We need the vertical spindle on which a small camera head pans. It turns at up to 360°/s and carries 0.45 N m at peak.

Datum is the lower face of the lower bearing. Two ball bearings of 10 mm bore have their outer faces at 0 and +20, with a spacer between their inner rings. Those rings are 13 mm across, and only they may be touched. At +26.5 the spindle carries a 1.5 mm sheet carrier, a 3 mm cap roof and a foot plate, all centred on a 5 mm hole. Three M2 screws on a 5 mm radius hold them, and a 2 mm dowel on the same radius makes carrier and cap fit one way only.

Below the bearings hang a pulley of 8 mm bore, 12.7 mm long, then two 1 mm discs, the lower of which must sit at one fixed angle, and a 4 mm high M8 × 1 nut that closes the stack. Two M3 set screws, 90° apart, grip 3.6 mm below the datum. The belt pulls 30 N at −10.2. Yearly need: 20.

One nut has to clamp the whole stack, so the diameters fall step by step from the head down. I turn the spindle from 303 stainless, which needs no coating on its journal.

The 15 mm head would reach over the bearing's shield, so a 12 mm shoulder, 0.5 mm high, touches the inner ring alone. The journal is 9.99 mm. It ends 0.5 mm inside the lower bearing, so the pulley presses on the ring and not on the spindle's step. Below that the shaft is 7.98 mm. The belt bends it there with 30 × 10.7 = 321 N mm, or about 6 N/mm².

A flat 3.3 mm from the axis gives one set screw a positive seat and keys the lower disc. The head is 6 mm high and holds three M2 threads, 3.6 mm deep, and a press hole for the dowel opposite one of them. A 4.96 mm pilot, 6 mm long, passes carrier and cap and enters the foot plate.

The model, in build123d:

```python
"""Pan spindle, built up from its lower end at z = 0, 20 mm below the datum. Constants such as PAN_BEARING_BOTTOM are heights above the camera head's underside, where the datum lies at 70."""

from math import cos, radians, sin
from build123d import *

PITCH = {1.6: 0.35, 2: 0.4, 2.5: 0.45, 3: 0.5}  # ISO 261 coarse
EDGE, LEAD_IN = 0.3, 0.5
SLIP = 0.04
SLIDE = 0.01
PRESS = 0.02
TUBE_H = 74
BOTTOM_T, DECK_RIM, SPIGOT_H = 5, 4, 2
TUBE_Z = BOTTOM_T
DECK_Z = TUBE_Z + TUBE_H - SPIGOT_H
DECK_T = DECK_RIM + SPIGOT_H
DECK_TOP = DECK_Z + DECK_T
CAP_GAP = 0.5
CAP_H = 17.5
CAP_ROOF = 3
CAP_Z = DECK_TOP + CAP_GAP
CAP_TOP = CAP_Z + CAP_H
CEILING = CAP_TOP - CAP_ROOF
CARRIER_T = 1.5
CARRIER_Z = CEILING - CARRIER_T
PAN_BEARING = (10, 19, 5, 21, 1)  # F6800ZZ: bore, outside, width, flange, flange width
PAN_BEARING_TOP, PAN_BEARING_BOTTOM = 90, 70
DRAW = 0.5
SPINDLE_HEAD_D, SPINDLE_SHOULDER_D, SPINDLE_END_D, SPINDLE_FLAT = 15, 12, 8, 3.3
SPINDLE_Z = 50
SPINDLE_STEP = PAN_BEARING_BOTTOM + DRAW
PILOT_D, PILOT_H, HUB_SCREW_R = 5, 6, 5
HUB_PIN_D, HUB_PIN_AT, HUB_PIN_SEAT = 2, (-HUB_SCREW_R, 0), 4  # the carrier and the cap go on the spindle one way only
PAN_SET_Z = 3.6
DOWN = (Align.CENTER, Align.CENTER, Align.MAX)


def polar(radius, angle):
    return radius * cos(radians(angle)), radius * sin(radians(angle))


def three(radius, first):
    return [polar(radius, first + 120 * k) for k in range(3)]


def at_height(points, z):
    return [(x, y, z) for x, y in points]


def broken(profile):
    """The (diameter, z) points of a turned outline; a third number is a 45 degree chamfer on that corner."""
    points = []
    for k, (d, z, *size) in enumerate(profile):
        if not size:
            points.append((d, z))
            continue
        for other in (profile[k - 1], profile[(k + 1) % len(profile)]):
            way = Vector((other[0] - d) / 2, other[1] - z).normalized() * size[0]
            points.append((d + 2 * way.X, z + way.Y))
    return points


def half_section(profile):
    with BuildSketch(Plane.XZ) as section:
        Polygon(*[(d / 2, z) for d, z in broken(profile)], align=None)
    return section.sketch


def blind_hole(d, depth):
    Cylinder(d / 2, depth, align=DOWN, mode=Mode.SUBTRACT)


def tap_drill_depth(d, thread):
    return thread + 3 * PITCH[d]


def tapped_hole(d, thread):
    blind_hole(d, thread)
    blind_hole(d - PITCH[d], tap_drill_depth(d, thread))


SPINDLE_TOP, SPINDLE_SEAT, SPINDLE_NECK, HUB_THREAD = (CARRIER_Z - SPINDLE_Z, PAN_BEARING_TOP - SPINDLE_Z, SPINDLE_STEP - SPINDLE_Z, 3.6)
SPINDLE_PROFILE = [(0, 0), (SPINDLE_END_D - 0.02, 0, 0.7), (SPINDLE_END_D - 0.02, SPINDLE_NECK), (PAN_BEARING[0] - SLIDE, SPINDLE_NECK, EDGE), (PAN_BEARING[0] - SLIDE, SPINDLE_SEAT), (SPINDLE_SHOULDER_D, SPINDLE_SEAT),
                   (SPINDLE_SHOULDER_D, SPINDLE_SEAT + 0.5), (SPINDLE_HEAD_D, SPINDLE_SEAT + 0.5, EDGE), (SPINDLE_HEAD_D, SPINDLE_TOP, EDGE), (PILOT_D - SLIP, SPINDLE_TOP),
                   (PILOT_D - SLIP, SPINDLE_TOP + PILOT_H, LEAD_IN), (0, SPINDLE_TOP + PILOT_H)]
SPINDLE_FLAT_H = PAN_BEARING_BOTTOM - PAN_SET_Z + 2 - SPINDLE_Z

with BuildPart() as spindle:
    revolve(half_section(SPINDLE_PROFILE), Axis.Z)
    with Locations((SPINDLE_FLAT, 0, 0)):
        Box(2, SPINDLE_END_D, SPINDLE_FLAT_H, align=(Align.MIN, Align.CENTER, Align.MIN), mode=Mode.SUBTRACT)
    with Locations(*at_height(three(HUB_SCREW_R, 0), SPINDLE_TOP)):
        tapped_hole(2, HUB_THREAD)
    with Locations((*HUB_PIN_AT, SPINDLE_TOP)):
        blind_hole(HUB_PIN_D - PRESS, HUB_PIN_SEAT)

result = spindle.part
```
